This is the body of a cage for four 3.5-inch drives on edge; 20,000 are needed a year. Measured from the middle of the floor's front edge, it hangs on M4 chassis screws at x = ±78.5, z = 12.5 and 102.5, in a tunnel 150 mm wide from z = -3.5 to 116. Carriers with chamfered 20 mm runners slide on its floor, centred at x = ±17.5 and ±52.5. A roof plate, underside at z = 109.5, slides in from the front and is riveted to the walls at y = 16, 76 and 143, z = 105.1. A rib is spot welded inside each wall, placed by 3 mm pegs at y = 25.5, z = 22 and 88. Uprights are riveted to the floor at x = 0 and ±35, y = 10, and at x = 0, y = 134. A circuit board, 2.4 mm thick, stands at z = 0 with its front at y = 160. It has slots at x = ±67.5, drops 9 mm into place, and is pushed back with 160 N. Its M3 screw, at x = 0, z = 5, enters a clinch nut pressed into a tab at the rear of the floor. The drives weigh 32 N. The dies raise 4 mm at most and draw only round collars.

Everything here hangs on four screws, so floor, walls, flanges and board hooks come from one blank of 1 mm galvanised DX51D, and no joint lies between the board's side hooks and the chassis. A progressive die makes it, with 1 mm inside radii and reliefs where flanges end.

The top stays open but for two strips, 9.5 mm wide, under which the roof slides in. Round collars in pairs, 14.6 mm wide, leave 20.4 mm lanes for the runners. Beside the walls only 9.3 mm remains, so lips 3 mm high are folded up there instead.

Each rear flange ends in two hooks. Their throats are 2.7 mm wide for the 2.4 mm board, and the noses behind it take the push. The board's weight rests on two ledges. Bridges 3 mm high carry the uprights' rivets, and a tab behind each stops the upright turning. A bead 74 mm long stiffens each mounting flange between its holes.

The part in CadQuery (millimetres):

```python
"""Shell."""

import cadquery as cq

T, R = 1, 1  # thickness, inside radius
MID, BEND, RELIEF = T / 2, R + T, 1.5
UP = (0, 0, 1)
BACK = (0, 1, 0)
SIDES = (-1, 1)
PITCH = 35
BAYS = [PITCH * (i - 1.5) for i in range(4)]
LINES = [-PITCH, 0, PITCH]
HALF, HEIGHT = 72, 115.5  # to a wall, over the top strips
DEPTH = 160  # to the board
LANE = 20.4  # between the upright guides of a carrier's runner, centred on its bay
GUIDE_YS = (46, 103)
OVAL_L, OVAL_W, GUIDE_H = 36, PITCH - LANE, 2.5
COLLARS = [(x, y + end * (OVAL_L - OVAL_W) / 2) for x in LINES for y in GUIDE_YS for end in SIDES]
LIP_X, LIP_L, LIP_H, LIP_R, LIP_WINDOW_X, LIP_WINDOW_W, LIP_WINDOW_L = BAYS[-1] + LANE / 2, 31, 3, 1.5, 65, 7.6, 39  # guides beside the walls
PAD_Y, PAD_L, PAD_W, PAD_H = 24.5, 9, 4.6, 0.6
BRIDGE_Y = 10
BRIDGE_L = 16.6
BRIDGE_W = 13.6
FOOT_BRIDGE_H = 3
POST_Y = 134  # rivets of the rear post
FEET = [(x, BRIDGE_Y) for x in LINES] + [(0, POST_Y)]
KEY_Y, KEY_W, KEY_H = 9.2, 4.5, 6.5  # a tab behind each rivet keys the legs and the forked foot of a divider or the post
STRIP_W = 9.5
LEDGE_X, LEDGE_W, LEDGE_D = 52.5, 20, 8
FLANGE_X, FLANGE_Z, FLANGE_R = 83.5, 6, 2.5
MOUNT_X, MOUNT_ZS, MOUNT_D = 78.5, (12.5, 102.5), 4.9
BEAD_L, BEAD_W, BEAD_R, BEAD_H = 74, 3.5, 1.5, 1.5
BUMP_Y, BUMP_ZS, BUMP_L, BUMP_W, BUMP_R, BUMP_H = 136, (23.5, 85), 19.5, 4, 1.8, 2
REAR_X, HOOK_X, HOOK_ZS = 68, 67, ((18, 40), (94, 113))
THROAT_Z, NOSE_H, NOSE_W, NOSE_LEAD = 6, 8, 5.5, 2  # the board drops into a throat in each hook
HOOK_PLAY = 0.3  # all in front of the board, whose back lies on the noses
SHELL_D = DEPTH - HOOK_PLAY - 2 * BEND  # two bends lead from the wall to the hooks
TAB_W, TAB_H, TAB_ROOT = 15, 5.2, 22
SCREW_Z = 5
NUT_HOLE = 4.2
LOBE_W, LOBE_R = 9.6, 3.5  # the tab rises round the nut
PEG_PLAY = 0.1
RIB_Z = 55
RIB_PEG_D = 3
RIB_PEGS = [(25.5, -33), (25.5, 33)]
EAR_YS = (16, 76, 143)
EAR_RIVET_Z = 105.1
BOARD_T = 2.4  # six layers
SLOT_X = HOOK_X + MID
RIVET_HOLE = 2.6
RIVET_HEAD = 5
SINK_ANGLE = 120  # flush heads in the walls


def folded(plane, origin, points, length):
    """Sheet whose middle follows the points, with a square bend at each corner."""
    path = [cq.Vector(*p) for p in points]
    steps = [(b - a).normalized() for a, b in zip(path, path[1:])]
    normals = [cq.Vector(-s.y, s.x, 0) * MID for s in steps]
    end = [cq.Vector(0, 0, 0)]
    shifts = [a + b for a, b in zip(end + normals, normals + end)]
    left = [p + s for p, s in zip(path, shifts)]
    right = [p - s for p, s in zip(path, shifts)]
    sheet = cq.Workplane(plane, origin=origin).polyline(left + right[::-1]).close().extrude(length)
    for corner, before, after in zip(path[1:], steps, steps[1:]):
        for inward, radius in ((MID, R), (-MID, BEND)):
            middle = corner + (after - before) * inward + cq.Vector(0, 0, length / 2)
            point = sheet.plane.toWorldCoords(middle).toTuple()
            sheet = sheet.edges(cq.selectors.NearestToPointSelector(point)).fillet(radius)
    return sheet


def notch(xs, ys, zs):
    """What lies between two values of x, y and z."""
    (x0, x1), (y0, y1), (z0, z1) = xs, ys, zs
    return cq.Workplane(origin=(x0, y0, z0)).box(x1 - x0, y1 - y0, z1 - z0, centered=False)


def form(body, shape, points, rise, along=(1, 0, 0)):
    """Raises a shape out of the sheet's face at each point, and hollows it from behind."""
    for p in points:
        place = cq.Location(cq.Plane(p, along, rise))
        behind = place * cq.Location(cq.Vector(0, 0, -T))
        body = body.union(shape.val().moved(place)).cut(shape.val().moved(behind))
    return body


def emboss(l, w, r, h):
    """A flat top l x w on walls at 45 degrees."""
    base = cq.Sketch().rect(l + 2 * h, w + 2 * h).vertices().fillet(r + h)
    return cq.Workplane().placeSketch(base).extrude(h, taper=45)


def bridge(h):
    return (
        cq.Workplane("XZ", origin=(0, BRIDGE_W / 2, h / 2))
        .placeSketch(cq.Sketch().trapezoid(BRIDGE_L, h, 45))
        .extrude(BRIDGE_W)
    )


def collar(body, face, d, h, points):
    return (
        body.union(face.pushPoints(points).circle((d + T) / 2).extrude(h))
        .copyWorkplane(face.workplane(offset=h))
        .pushPoints(points)
        .hole(d, h + 2 * T)
    )


def tabs(body, w, h, points):
    """Tabs that face the mouth, standing up at each point, cut from the floor behind it."""
    tab = folded("YZ", (-w / 2, 0, 0), [(-BEND, -MID), (MID, -MID), (MID, h)], w)
    tab = tab.edges("|Y and >Z").fillet(MID)
    for x, y in points:
        body = body.cut(notch((x - w / 2 - 1.2 * T, x + w / 2 + 1.2 * T), (y - R - MID, y + h + 1.3 * T), (-T, 0)))
        body = body.union(tab.translate((x, y, 0)))
    return body


def throat(x, y, z, h):
    """What is cut from a hook's blade, h high, to seat the board whose face is at y."""
    end = BOARD_T + NOSE_W
    return (
        cq.Workplane("YZ", origin=(x, y, z + THROAT_Z))
        .polyline([(-HOOK_PLAY, h), (-HOOK_PLAY, 0), (BOARD_T, 0), (BOARD_T, NOSE_H - NOSE_LEAD), (BOARD_T + NOSE_LEAD, NOSE_H), (end, NOSE_H), (end, h)])
        .close()
        .extrude(T)
        .edges("|X and <Z")
        .fillet(R)
    )


wall, rear, front = HALF + MID, SHELL_D + R + MID, BEND + RELIEF

# Floor, wall and top strip
shell = folded("XZ", (0, SHELL_D, 0), [(0, -MID), (wall, -MID), (wall, HEIGHT - MID), (HALF + T - STRIP_W, HEIGHT - MID)], SHELL_D)
shell = shell.cut(notch((0, FLANGE_X), (0, front), (FLANGE_Z - RELIEF, HEIGHT)))
shell = shell.cut(notch((0, FLANGE_X), (0, front + RELIEF), (HEIGHT - BEND - MID, HEIGHT)))
ledge = (  # the board stands on this ledge
    cq.Workplane(origin=(LEDGE_X, SHELL_D + LEDGE_D / 2, -T))
    .placeSketch(cq.Sketch().trapezoid(LEDGE_W + LEDGE_D * 1.2, LEDGE_D, 60))
    .extrude(T)
)
shell = shell.union(ledge)

# Mounting flange
shell = shell.union(folded("XY", (0, 0, FLANGE_Z), [(wall, front), (wall, MID), (FLANGE_X, MID)], HEIGHT - FLANGE_Z))
shell = shell.edges("|Y and >X").fillet(FLANGE_R)
shell = form(shell, emboss(BEAD_L, BEAD_W, BEAD_R, BEAD_H), [(MOUNT_X, T, sum(MOUNT_ZS) / 2)], BACK, UP)
shell = collar(shell, cq.Workplane("ZX", origin=(0, T, 0)), MOUNT_D, BEAD_H, [(z, MOUNT_X) for z in MOUNT_ZS])

# Bumps, and the wall's holes for rivets and for the rib's pegs
shell = form(shell, emboss(BUMP_L, BUMP_W, BUMP_R, BUMP_H), [(HALF, BUMP_Y, z) for z in BUMP_ZS], (-1, 0, 0), UP)
shell = (
    shell.copyWorkplane(cq.Workplane("YZ", origin=(HALF + T, 0, 0)))
    .pushPoints([(y, EAR_RIVET_Z) for y in EAR_YS])
    .cskHole(RIVET_HOLE, RIVET_HEAD, SINK_ANGLE, T)
    .pushPoints([(y, RIB_Z + z) for y, z in RIB_PEGS])
    .hole(RIB_PEG_D + PEG_PLAY, 2 * T)
)

# Rear flange, with two hooks for the board
low, high = HOOK_ZS[0][0], HOOK_ZS[1][1]
shell = shell.union(folded("XY", (0, 0, low), [(wall, SHELL_D - T), (wall, rear), (REAR_X, rear)], high - low))
root = HOOK_X + BEND + MID
for z0, z1 in HOOK_ZS:
    shell = (
        shell.cut(notch((0, root), (SHELL_D, DEPTH), (z0 - RELIEF, z1 + RELIEF)))
        .union(folded("XY", (0, 0, z0), [(root, rear), (SLOT_X, rear), (SLOT_X, DEPTH + BOARD_T + NOSE_W)], z1 - z0))
        .cut(throat(HOOK_X, DEPTH, z0, z1 - z0))
    )
shell = shell.edges("|X and >Y").fillet(RELIEF)
shell = shell.mirror("YZ", union=True)

# Floor: collars on the divider lines and lips beside the walls
shell = collar(shell, cq.Workplane("XY"), OVAL_W - T, GUIDE_H, COLLARS)
windows = (
    cq.Workplane()
    .pushPoints([(side * LIP_WINDOW_X, y) for side in SIDES for y in GUIDE_YS])
    .box(LIP_WINDOW_W, LIP_WINDOW_L, 2 * T)
    .edges("|Z")
    .fillet(MID)
)
shell = shell.cut(windows)
lip = folded("XZ", (0, LIP_L / 2, 0), [(LIP_X - BEND, -MID), (LIP_X + MID, -MID), (LIP_X + MID, LIP_H)], LIP_L)
lip = lip.edges("|X and >Z").fillet(LIP_R)
for y in GUIDE_YS:
    shell = shell.union(lip.translate((0, y, 0))).union(lip.mirror("YZ").translate((0, y, 0)))

# Pads, and the bridges and keys of the feet
shell = form(shell, emboss(PAD_L, PAD_W, MID, PAD_H), [(x, PAD_Y, 0) for x in BAYS], UP, BACK)
shell = form(shell, bridge(FOOT_BRIDGE_H), [(x, y, 0) for x, y in FEET], UP)
shell = (
    shell.copyWorkplane(cq.Workplane("XY", origin=(0, 0, FOOT_BRIDGE_H)))
    .pushPoints(FEET)
    .hole(RIVET_HOLE, 2 * T)
)
shell = tabs(shell, KEY_W, KEY_H, [(x, BRIDGE_Y + KEY_Y) for x in LINES])
shell = tabs(shell, KEY_W, KEY_H + 2 * T, [(0, POST_Y + KEY_Y)])

# Rear tab, on splayed shoulders
neck = DEPTH - BEND - MID
shoulders = (
    cq.Workplane(origin=(0, 0, -T))
    .polyline([(-TAB_W / 2, neck), (-TAB_ROOT / 2, SHELL_D), (TAB_ROOT / 2, SHELL_D), (TAB_W / 2, neck)])
    .close()
    .extrude(T)
)
rear_tab = folded("YZ", (-TAB_W / 2, 0, 0), [(SHELL_D, -MID), (DEPTH - MID, -MID), (DEPTH - MID, TAB_H)], TAB_W)
rear_tab = rear_tab.edges("|Y and >Z").fillet(RELIEF)
lobe = (
    cq.Workplane(origin=(0, DEPTH - T, R))
    .box(LOBE_W, T, SCREW_Z + LOBE_W / 2 - R, centered=(True, False, False))
    .edges("|Y")
    .fillet(LOBE_R)
)
shell = (
    shell.union(shoulders)
    .union(rear_tab)
    .union(lobe)
    .copyWorkplane(cq.Workplane("XZ", origin=(0, DEPTH - T, 0)))
    .pushPoints([(0, SCREW_Z)])
    .hole(NUT_HOLE, 2 * T)
)

result = shell
```
